A driverless carton carrier has a low rear deck and a higher front block, and this upright plate closes the right half of the step between them, beside a lifting carriage. Measured from the floor and sideways from the vehicle's middle, it joins the 2 mm side skirt at 253 mm, carries the front block's cover at 356 mm, carries the rear deck on an angle welded to its rear face 117.5 to 142.5 mm out and 174 to 196 mm high, and meets a tie bar at 194 mm high, 223 to 253 mm out, that pushes on it with up to 530 N; loose motor cables cross below it, up to 150 mm high. The carriage's body passes 90 mm from the middle, an ear on it reaches 143 mm out and comes down to 316 mm, only 16 mm in front of the plate, and a finger needs 25 mm beside both; 150 plates a year are needed, for dry warehouses.

The plate is flat, so I cut it by laser from 2 mm S235, the thickness of the skirt it is welded to. Tumbling takes the burrs off the edges before painting.

The inner edge stands 116 mm from the middle, which leaves 26 mm to the carriage's body. The ear would pass a full-height plate at 16 mm, too little for a finger. So between 116 and 168 mm out the plate stops at 280 mm: 36 mm under the ear, and 25 mm beside it where the plate rises again to the cover at 356 mm. Both corners of that notch are rounded to 5 mm.

The lower edge at 172 mm clears the cables by 22 mm and still reaches 2 mm below the deck's angle. The tie bar meets the plate right beside the skirt's weld, so its push goes into the skirt and hardly bends the sheet.

The part in build123d (millimetres):

```python
"""Step plate. The right half of the step; the carriage's ear comes down into its notch.
It is drawn lying flat: y is the height from the floor, and -x runs outward from the vehicle's middle."""

from build123d import *

HALF = 255
SKIRT_T = 2
BLOCK_Z = 360
COVER_T = 4
INSIDE = HALF - SKIRT_T
GAP_X = 116
STEP_Z = 172
EAR_NOTCH_Z = 280  # the plate is cut down to here, so that the carriage's ear too leaves 25 for a finger
HATCH_X = 168


def outline(points, radii=()):
    """A face through the points; radii holds (point, radius) for corners that are rounded."""
    face = Face(Wire.make_polygon(points))
    for point, r in radii:
        face = face.fillet_2d(r, [face.vertices().sort_by_distance(point)[0]])
    return face if face.normal_at().Z > 0 else -face


top = BLOCK_Z - COVER_T
corners = [(-INSIDE, STEP_Z), (-GAP_X, STEP_Z), (-GAP_X, EAR_NOTCH_Z), (-HATCH_X, EAR_NOTCH_Z), (-HATCH_X, top), (-INSIDE, top)]
with BuildPart() as p:
    extrude(outline(corners, [(q, 5) for q in corners[2:4]]), SKIRT_T)

result = p.part
```
